- Fixed lower anchor for the torsion spring in a net roller. The spring is wound up by turning this piece, which must then stay put.
- Datum: the roller's axis; z from the post's underside.
- Base plate: a bearing ring, 10.8 across, with its top at z 18 and a 7.3 mm bore open below at z 14. Round it are six ratchet teeth between radii 10.9 and 11.9, z 16 to 19.3.
- Winding: from below, with a 4 mm hex key.
- Roller's acetal bush: 13.4 mm bore, z 19.8 to 25, resting on this piece. A tug on the net loads it with 50 N sideways.
- Spring: 0.8 mm wire, lowest coil at z 26, end turned inward, 38 to 72 N mm. Its bore closes to 13.6. The coils have 12.5 mm of slack along the axis.
- Axle: 4 mm, lower end at z 19.
- A loose core begins at z 47.6.
- 400,000 a year.

Pawls that flex at every click need a tough plastic, and the bush is acetal, so this piece is moulded in PA6 for an unlike running pair. It is a straight pull.

Two opposite pawls, 1.2 mm thick and 2.8 mm high, spiral out from the hub to the ratchet. At 72 N mm each takes 72 / (2 x 11.3) = 3.2 N. A 7 mm pivot below has a hex socket 3 mm deep for the key.

The hub, 16 mm across, carries the bush on its top at z 19.8. Above it a 13 mm tube is first the bush's journal and then the spring's arbor.

The tube is slit, 1.2 mm wide, for the spring's end. The slit is 22 mm long, more than the coils' 12.5 mm of slack, so a knock cannot free the spring. A boss inside holds the axle over 6.6 mm.

CAD program (FreeCAD, mm):

```python
"""Spring plug. Its heights are those of the post."""

import FreeCAD as App
import Part
from FreeCAD import Vector
import math

DRAFT = 0.5
LEAN = math.tan(math.radians(DRAFT))
PLAY, FIT = 0.3, 0.15  # of running and of locating fits
BASE_Z = 18
TOOTH_R = 10.9
TOOTH_H = 1
BEARING_D = 10.8
ROD_D = 4
ROD_Z = 19
TUBE_Z = 21
FLANGE_T = 1.2
ARBOR_D = 13
ARBOR_WALL = 1.6
THRUST_D = 16
ROD_BOSS_D = 7
SLIT_W, SLIT_L = 1.2, 22  # longer than the coil can close up, so no knock frees a tang
PIVOT_D, PIVOT_Z, HEX_AF, HEX_DEPTH = 7, 14.4, 4, 3  # a 4 mm hex key (ISO 2936) winds the spring through the base plate
PAWL_Z, PAWL_H, PAWL_T, PAWL_R, PAWL_SPAN, PAWL_ROOT = 16.4, 2.8, 1.2, 10.2, 76, 10  # span and root in degrees
COIL_WIRE = 0.8
COIL_Z = 26
SEAT_Z = COIL_Z - COIL_WIRE / 2


def polar(r, angle, z):
    return Vector(r * math.cos(math.radians(angle)), r * math.sin(math.radians(angle)), z)


def polygon_face(points):
    return Part.Face(Part.makePolygon(points + points[:1]))


def pawl():
    """A springy arm that spirals out from the hub to the root of a ratchet tooth."""
    tip, end = TOOTH_R + TOOTH_H - FIT, PAWL_SPAN / 2
    middle, hub = (PAWL_R + tip) / 2 - FIT, THRUST_D / 2 - 0.5
    root = polar(PAWL_R - PAWL_T, PAWL_ROOT - end, PAWL_Z)
    start = polar(PAWL_R, -end, PAWL_Z)
    tip_outer = polar(tip, end, PAWL_Z)
    tip_inner = polar(tip - PAWL_T, end, PAWL_Z)
    hub_root = polar(hub, PAWL_ROOT - end, PAWL_Z)
    hub_start = polar(hub, -end, PAWL_Z)
    outline = Part.Wire([
        Part.Arc(start, Vector(middle, 0, PAWL_Z), tip_outer).toShape(),
        Part.LineSegment(tip_outer, tip_inner).toShape(),
        Part.Arc(tip_inner, Vector(middle - PAWL_T, 0, PAWL_Z), root).toShape(),
        Part.LineSegment(root, hub_root).toShape(),
        Part.LineSegment(hub_root, hub_start).toShape(),
        Part.LineSegment(hub_start, start).toShape(),
    ])
    arm = Part.Face(outline).extrude(Vector(0, 0, PAWL_H))
    root_middle = root + Vector(0, 0, PAWL_H / 2)
    root_edge = min(arm.Edges, key=lambda e: e.CenterOfMass.distanceToPoint(root_middle))
    return arm.makeFillet(0.4, [root_edge])


collar, top = TUBE_Z - FLANGE_T, SEAT_Z + SLIT_L
rod_r, rod_lean = (ROD_D + FIT) / 2, (SEAT_Z - ROD_Z) * LEAN * 0.6  # the blind hole is drafted about its middle

profile = [
    (0, PIVOT_Z),
    (PIVOT_D / 2 - (BASE_Z - PIVOT_Z) * LEAN, PIVOT_Z),
    (PIVOT_D / 2, BASE_Z),
    # it stands on the base plate's bearing
    (BEARING_D / 2 + PLAY, BASE_Z),
    (BEARING_D / 2 + PLAY, PAWL_Z),
    # the hub carries the idler bush
    (THRUST_D / 2, PAWL_Z),
    (THRUST_D / 2 - (collar - PAWL_Z) * LEAN, collar),
    # journal for the idler bush, and arbor for the spring
    (ARBOR_D / 2, collar),
    (ARBOR_D / 2 - (top - collar) * LEAN, top),
    (ARBOR_D / 2 - ARBOR_WALL + (top - collar) * LEAN, top),
    (ARBOR_D / 2 - ARBOR_WALL, collar),
    # boss for the axle
    (ROD_BOSS_D / 2, collar),
    (ROD_BOSS_D / 2 - (SEAT_Z - collar) * LEAN, SEAT_Z),
    (rod_r + rod_lean, SEAT_Z),
    (rod_r - rod_lean, ROD_Z),
    (0, ROD_Z),
]
plug = polygon_face([Vector(x, 0, z) for x, z in profile]).revolve(Vector(0, 0, 0), Vector(0, 0, 1), 360)

arm = pawl()
plug = plug.fuse(arm).fuse(arm.rotated(Vector(0, 0, 0), Vector(0, 0, 1), 180))

hex_r = (HEX_AF + FIT) / 2 / math.cos(math.radians(30))  # to a corner
hex_end_r = hex_r - HEX_DEPTH * LEAN / math.cos(math.radians(30))
lower = [polar(hex_r, 60 * i, PIVOT_Z) for i in range(6)]
upper = [polar(hex_end_r, 60 * i, PIVOT_Z + HEX_DEPTH) for i in range(6)]
hex_faces = [polygon_face(lower), polygon_face(upper)]
for i in range(6):
    j = (i + 1) % 6
    hex_faces.append(polygon_face([lower[i], lower[j], upper[j], upper[i]]))
hex_socket = Part.Solid(Part.Shell(hex_faces))
plug = plug.cut(hex_socket)

# slit for the tang
slit_x = -COIL_WIRE / 2
slit = polygon_face([
    Vector(slit_x, 0, SEAT_Z),
    Vector(slit_x + SLIT_W, 0, SEAT_Z),
    Vector(slit_x + SLIT_W + SLIT_L * LEAN, 0, top),
    Vector(slit_x - SLIT_L * LEAN, 0, top),
]).extrude(Vector(0, ARBOR_D, 0))
plug = plug.cut(slit)

result = plug.removeSplitter()
Part.show(result)
```
